An air gripper needs 20,000 of these pistons a year, each driving two levers through one cross roller with 220 N upward and 155 N downward, at 120 cycles a minute. Heights are from its underside, which lands on a flat cap and must leave air a way in beside it. It runs in a 20 mm hard-anodised bore and, above, an 11 mm rod hole with a lip seal. It carries a 20 x 14 x 2.24 packing, a split magnet ring (14 mm bore, 19.2 mm outside, 2.3 mm thick), a bumper ring (10 mm bore, 2 mm thick) whose underside is at 11.1 mm, and a 3 x 9.8 mm needle roller at 35.1 mm. The lever arms reach the roller from both sides, fill 2.5 mm to each side of the centre plane and dip 5.8 mm below the roller's centre. A plate limits the rod to 2.9 mm above that centre. The piston must be turned to face the levers at assembly.

All the running surfaces are round about one axis, so I turn the part from 6061-T6 bar in one chucking and mill only the fork and flats. Hard anodising lets the 19.9 mm head and the 10.9 mm rod slide on the body without a wear ring.

The fork is 5.6 mm wide, 0.3 mm clear of the arms on each side, and 8.7 mm deep, which puts its floor 6.3 mm below the roller. Its mouths flare to lead the arms in. The roller presses into a 2.97 mm hole and bears on 2.1 mm in each cheek: 220/(2 x 2.1 x 3) = 17 MPa. The rod ends 2.4 mm above the roller's centre, inside the 2.9 mm allowed.

A neck of 10.1 mm at the fork's floor keeps that edge off the seal lip. Underneath, a 10 mm boss, 2 mm high, lands on the cap and leaves a ring of space for air. Two flats on it, 8 mm apart, let the fitter hold the fork in line.

The part in CadQuery (millimetres):

```python
"""Piston."""

import math
import cadquery as cq

MOUTH = 0.3
LEAD_ANGLE = 30  # lead-in cones that a seal passes
LEAD = math.tan(math.radians(LEAD_ANGLE))
BORE_D = 20
BORE_TOP = 33
RECESS_H = 3
RING_T = 1
PISTON_SEAL = (BORE_D, 14, 2.24)
PIVOT_X = 14
PIVOT_Z = 49.5
FINGER_STROKE = 9
LEVER_ARM = 12.8  # pivot to ball tip
SWING = math.degrees(math.asin(FINGER_STROKE / 2 / LEVER_ARM))  # to each side of upright
PISTON_STROKE = 2 * PIVOT_X * math.tan(math.radians(SWING))
ROLLER_Z = PIVOT_Z - PISTON_STROKE / 2
OVERTRAVEL = 0.3  # of the piston past each end of the rated stroke, so that the fingers still grip there once all play is taken up
CAP_T = 4.8
CAP_Z = RECESS_H + RING_T
PISTON_Z = CAP_Z + CAP_T + OVERTRAVEL
PISTON_D, ROD_D, FLANGE_D, PISTON_EDGE = 19.9, 10.9, 19, 0.3
STOP_D, STOP_H = 10, 2  # lands on the cap and leaves the lower port open
STOP_FLATS = 8  # in line with the clevis: the piston is gripped and clocked by them as it goes in
PISTON_GROOVE_Z, PISTON_GROOVE_W, PISTON_GROOVE_D = 3.4, 2.5, PISTON_SEAL[1]
MAGNET_Z, MAGNET_GROOVE_W = 7.1, 2.6
MAGNET_ID = 14
BUMPER_T = 2
BUMPER_ID = 10
BUMPER_Z = BORE_TOP - PISTON_STROKE - OVERTRAVEL - BUMPER_T - PISTON_Z
ROLLER_HOLE_D = 2.97
CLEVIS_W, CLEVIS_DEPTH, ROD_END, ROD_NOSE = 5.6, 8.7, 2.4, 0.8  # with the bumper squeezed, the rod's end clears the guide and the clevis's floor the forks
CLEVIS_FLARE = 3.5  # from here outward the cheeks open, to lead the forks in
ROD_NECK_D, ROD_NECK_W = 10.1, 0.4  # keeps the edge of the clevis's floor inside the rod seal's lip
ROLLER_H = ROLLER_Z - PISTON_Z
PISTON_L = ROLLER_H + ROD_END
CLEVIS_Z = PISTON_L - CLEVIS_DEPTH


def piston_outline():
    """Radius and height along the piston and its rod, without the grooves, from the underside up."""
    head, flange, rod, edge = PISTON_D / 2, FLANGE_D / 2, ROD_D / 2, PISTON_EDGE
    return [
        (STOP_D / 2 - edge, 0), (STOP_D / 2, edge), (STOP_D / 2, STOP_H),
        (head - edge, STOP_H), (head, STOP_H + edge), (head, MAGNET_Z + MAGNET_GROOVE_W / 3),
        (flange, MAGNET_Z + 2 * MAGNET_GROOVE_W / 3), (flange, BUMPER_Z - edge), (flange - edge, BUMPER_Z),
        (rod, BUMPER_Z), *neck_outline(), (rod, PISTON_L - ROD_NOSE), (rod - ROD_NOSE * LEAD, PISTON_L),
    ]


def neck_outline():
    """Radius and height along the rod's neck at the floor of the clevis, from below."""
    rod, neck = ROD_D / 2, ROD_NECK_D / 2
    cone = (rod - neck) / LEAD
    return [(rod, CLEVIS_Z - cone), (neck, CLEVIS_Z), (neck, CLEVIS_Z + ROD_NECK_W), (rod, CLEVIS_Z + ROD_NECK_W + cone)]


PISTON_GROOVES = [  # height, width and root diameter
    (PISTON_GROOVE_Z, PISTON_GROOVE_W, PISTON_GROOVE_D),
    (MAGNET_Z, MAGNET_GROOVE_W, MAGNET_ID),
    (BUMPER_Z, BUMPER_T, BUMPER_ID),
]

# Both roller holes, with their chamfered mouths
radius, reach = ROLLER_HOLE_D / 2, ROD_D / 2
roller_holes = (
    cq.Workplane("XY", origin=(0, 0, ROLLER_H))
    .polyline([
        (0, -reach), (radius + MOUTH, -reach), (radius, MOUTH - reach),
        (radius, reach - MOUTH), (radius + MOUTH, reach), (0, reach),
    ])
    .close()
    .revolve(360, (0, 0, 0), (0, 1, 0))
)

piston = (
    cq.Workplane("XZ")
    .polyline([(0, 0), *piston_outline(), (0, PISTON_L)])
    .close()
    .revolve(360, (0, 0, 0), (0, 1, 0))
)
for height, width, root in PISTON_GROOVES:
    piston = piston.cut(
        cq.Workplane("XY", origin=(0, 0, height)).circle(PISTON_D).circle(root / 2).extrude(width)
    )

# Clevis, flared at both mouths
cheek = [(x, CLEVIS_W / 2 + (abs(x) - CLEVIS_FLARE) * LEAD) for x in (ROD_D, CLEVIS_FLARE, -CLEVIS_FLARE, -ROD_D)]
piston = piston.cut(
    cq.Workplane("XY", origin=(0, 0, CLEVIS_Z))
    .polyline(cheek + [(-x, -y) for x, y in cheek])
    .close()
    .extrude(CLEVIS_DEPTH)
)

# Flats on the stop boss
piston = piston.cut(
    cq.Workplane("XY").rarray(1, STOP_FLATS + STOP_D, 1, 2).rect(STOP_D, STOP_D).extrude(STOP_H)
)

result = piston.cut(roller_holes)
```
